Where a robot's forearm turns in its elbow, a fixed ring must close the gap and keep dust and splashes from the reducer behind.

Datum: the front face of the elbow's barrel, forward positive.

- Barrel: 116 across, with a 96 bore open 12 deep and eight M4 threads, 10 deep, on a 104 circle.
- Reducer in that bore: its flange ends at -4. Its screw heads reach 89.5 across and end at -1; its 74 mm body ends at +3.
- The forearm turns within: 70 across up to +28, then 80.
- A bought shaft seal, 70 × 85 × 8, runs on the 70 mm part and must be concentric with it.
- For calibration, a 4 mm pin is pushed in from the side at +22.5, midway between two screws, into a hole in the forearm.

No load beyond the seal's drag. 300 a year.

Concentricity matters most, so one turned piece carries both the locating spigot and the seal's seat. I take 6061: it's light, cuts quickly, and the seal's lip runs on the forearm, not on this ring.

The spigot is 95.9 across and 3 long. It ends 1 mm short of the reducer's flange, so the ring seats on the barrel's face and never on the reducer. Behind the seal the bore is 92, which clears the screw heads by 1.25 mm a side. The seal sits in an 85 mm seat from +10 to +18.

In front, a lip of 72 bore leaves 1 mm round the forearm and shields the seal. The ring ends at +27, 1 mm before the forearm widens. This front part is also thick enough for the reamed 4 mm pin hole.

At 113 across it stays just inside the barrel's edge. Eight 4.5 mm holes run through its whole length.

The part in CadQuery (millimetres):

```python
"""Collar."""

import cadquery as cq

CLEAR = {3: 3.4, 4: 4.5, 5: 5.5, 6: 6.6, 8: 9, 10: 11, 16: 18}
LEAD_IN = 0.5
ROLL_GAUGE_D = 4
PILOT_PLAY = 0.08
ROLL_SEAL = (70, 85, 8)
COLLAR_D = 113
COLLAR_L = 27
COLLAR_PILOT = 96
ROLL_SEAL_Z = 10

START = -3
PILOT_R = (COLLAR_PILOT - PILOT_PLAY) / 2
OUTER_R = COLLAR_D / 2
RELIEF_R = (COLLAR_PILOT - 4) / 2
SEAL_R = ROLL_SEAL[1] / 2
SEAL_END = ROLL_SEAL_Z + ROLL_SEAL[2]
BORE_R = (ROLL_SEAL[0] + 2) / 2

# (radius, height) up the outside and back down the bore, with every sharp edge chamfered
outside = [
    (PILOT_R - LEAD_IN, START),
    (PILOT_R, START + LEAD_IN),
    (PILOT_R, 0),
    (OUTER_R - LEAD_IN, 0),
    (OUTER_R, LEAD_IN),
    (OUTER_R, COLLAR_L - LEAD_IN),
    (OUTER_R - LEAD_IN, COLLAR_L),
]
inside = [
    (BORE_R + LEAD_IN, COLLAR_L),
    (BORE_R, COLLAR_L - LEAD_IN),
    (BORE_R, SEAL_END + LEAD_IN),
    (BORE_R + LEAD_IN, SEAL_END),
    (SEAL_R, SEAL_END),
    (SEAL_R, ROLL_SEAL_Z + LEAD_IN),
    (SEAL_R + LEAD_IN, ROLL_SEAL_Z),
    (RELIEF_R, ROLL_SEAL_Z),
    (RELIEF_R, START + LEAD_IN),
    (RELIEF_R + LEAD_IN, START),
]

collar = (
    cq.Workplane("XZ")
    .polyline(outside + inside)
    .close()
    .revolve(360, (0, 0), (0, 1))
)

# Screw holes
collar = (
    collar.faces(">Z")
    .workplane(origin=(0, 0, COLLAR_L))
    .polarArray(104 / 2, 22.5, 360, 8)
    .hole(CLEAR[4])
)

# Radial gauge hole, through the wall on the -x side only
gauge_depth = (COLLAR_D - ROLL_SEAL[0]) / 2 - 1
gauge = (
    cq.Workplane("YZ", origin=(-OUTER_R - 1, 0, 22.5))
    .circle(ROLL_GAUGE_D / 2)
    .extrude(gauge_depth + 2)
)

result = collar.cut(gauge)
```
